Under the 8 mm aluminium deck of a test rig, a hydraulic buffer brakes a swinging crank. Design the piece that holds the buffer to the deck's underside. The buffer has an M20 x 1.5 threaded body; its axis is level, 20 mm below the deck, and its position along that axis must be adjustable. It absorbs up to 45 J over 28 mm, pushing along its axis. A frame tube stands 48 mm to one side of the axis. The screws can only be put in from above, with their heads flush. Indoors, 20 a year.

45 J over 28 mm is a mean push of 1.6 kN, 20 mm below the deck, so the piece is tipped by 32 N m. A solid block of 6061 flat bar, 30 mm long, 50 wide and 35 high, takes this without a weld or a bend.

The buffer screws straight into an M20 x 1.5 thread through the full 30 mm. That gives the adjustment, and a nut locks it. Below the thread 5 mm of metal remains.

Two M8 threads, 20 mm deep, enter from the top for countersunk screws through the deck. They sit 17 mm to either side of the axis, which leaves 3 mm to the large bore and 4 mm to the outside. From the block's edge they have a 15 mm lever, so together they carry 32 / 0.015 = 2.1 kN. The bar is sawn, drilled and tapped in a jig, and anodised.

The model, in CadQuery:

```python
"""Buffer block. x runs along the buffer's axis from the rig's middle, y is measured from that axis and z from the floor: the deck's underside is at z = 162."""

import cadquery as cq

BOTH = (-1, 1)
PITCH = {3: 0.5, 4: 0.7, 5: 0.8, 6: 1, 8: 1.25, 10: 1.5, 12: 1.75, 16: 2}
CORE = {3: 2.5, 4: 3.3, 5: 4.2, 6: 5, 8: 6.8, 10: 8.5, 12: 10.2, 16: 14}
TUBE = 40
BASE_Z = 142  # centre of the base tubes
BASE_TOP = BASE_Z + TUBE / 2
BUFFER_D = 20
RETURN_BLOCK_X = (-670, -640)
RETURN_BLOCK_W = 50
RETURN_BLOCK_H = 35
RETURN_SCREW = 17


def blind_thread(body, size, points, depth):
    """Threaded holes down from the top face, at points measured from its centre."""
    return (
        body.faces(">Z").workplane(centerOption="CenterOfBoundBox")
        .pushPoints(points).circle(size / 2).cutBlind(-depth)
        .faces(">Z").workplane(centerOption="CenterOfBoundBox")
        .pushPoints(points).circle(CORE[size] / 2).cutBlind(-(depth + 3 * PITCH[size]))
    )


RETURN_SCREWS = [(0, s * RETURN_SCREW) for s in BOTH]

holder = (
    cq.Workplane("XY", origin=(sum(RETURN_BLOCK_X) / 2, 0, BASE_TOP - RETURN_BLOCK_H))
    .box(RETURN_BLOCK_X[1] - RETURN_BLOCK_X[0], RETURN_BLOCK_W, RETURN_BLOCK_H, centered=(True, True, False))
    .faces(">X").workplane(origin=(RETURN_BLOCK_X[1], 0, BASE_Z))
    .hole(BUFFER_D)  # M20 x 1.5
)
holder = blind_thread(holder, 8, RETURN_SCREWS, 20)

result = holder
```
